Requirements for the cover over a robot's pan drive, just under its turning camera head; 100 a year. Heights are from the top face of the central bearing housing, in mm.
- Housing: 64 across, four M4 threads on a 55 circle. It holds a shaft seal 47 across, 0.5 below its top, which must not creep out.
- A 35 mm shaft passes through the middle and turns.
- Base bowl: rim at -18, 183 across outside, 173 bore. The joint must keep out hose spray, with an O-ring 170 x 1.5.
- Pan motor below: reaches up to -5, and out to 66 from the axis.
- Above: the head's rim, 132 across, turns at +7; a disc inside it turns at +8.
- A 5 mm home switch, threaded M5 x 0.5 and locked by one nut below the lid, 46 from the axis, faces a magnet in that disc.

Only 7 mm lies between the housing and the turning head. The lid is 6 mm thick there, which leaves 1 mm of air, and its four M4 screws are countersunk because even a button head, 2.2 mm high, would catch the disc. The top is flat to a 70 mm radius, just past the head's rim, then slopes down so that rain runs off.

Underneath it is flat to 68 mm radius, over the motor's corners, before it drops to the bowl. The 38 mm bore clears the shaft by 1.5 mm all round and still covers the seal's edge, which holds the seal in.

The lid clamps on the housing alone. At the bowl's rim it stays 0.2 mm clear, so the two seats can't fight. An O-ring seals there instead, in a groove 1.1 mm deep on the 172.8 mm spigot. With the 0.1 mm gap the 1.5 mm cord is squeezed by a fifth. Spray that gets under the head also finds the screws, the switch and the gap round the shaft, so the housing's top face and the switch's thread take non-setting sealant.

Groove, spigot and bore are turned together from 6061 bar, which keeps that squeeze even.

The part in CadQuery (millimetres):

```python
"""Pan lid. The housing's top face, from which the brief counts heights, lies at z = 1336."""

import cadquery as cq

CLEAR = {2: 2.4, 3: 3.4, 4: 4.5, 5: 5.5, 6: 6.6, 8: 9, 10: 11}  # clearance holes
BASE_R = 91.5
LID_Z = 1318
LID_TOP = 1342
LID_T = 6
PAN_CIRCLE = 55

LID_SEAT = LID_TOP - LID_T
PAN_HOME = (0, -46)
LID_RING_Z = LID_Z - 3.4
LID_GROOVE = [
    (BASE_R - 5.1, LID_RING_Z - 1),
    (BASE_R - 6.2, LID_RING_Z - 1),
    (BASE_R - 6.2, LID_RING_Z + 1),
    (BASE_R - 5.1, LID_RING_Z + 1),
]  # for an O-ring 170 x 1.5
LID_SECTION = [
    (19, LID_SEAT),
    (68, LID_SEAT),
    (BASE_R - 8, LID_Z + 1.5),
    (BASE_R - 8, LID_Z - 6),
    (BASE_R - 5.6, LID_Z - 6),
    (BASE_R - 5.1, LID_Z - 5.5),
    *LID_GROOVE,
    (BASE_R - 5.1, LID_Z + 0.2),
    (BASE_R, LID_Z + 0.2),
    (BASE_R, LID_Z + 1),
    (70, LID_TOP),
    (19, LID_TOP),
]

lid = (
    cq.Workplane("XZ")
    .polyline(LID_SECTION)
    .close()
    .revolve(360, (0, 0, 0), (0, 1, 0))
    .faces(">Z")
    .workplane(origin=(0, 0, LID_TOP))
    .polarArray(PAN_CIRCLE / 2, 45, 360, 4)
    .cskHole(CLEAR[4], 2 * 1.12 * 4, 90)
    .faces(">Z")
    .workplane(origin=(0, 0, LID_TOP))
    .pushPoints([PAN_HOME])
    .hole(5)  # tapped M5 x 0.5 for the home switch; drawn at the thread's full diameter
)

result = lid
```
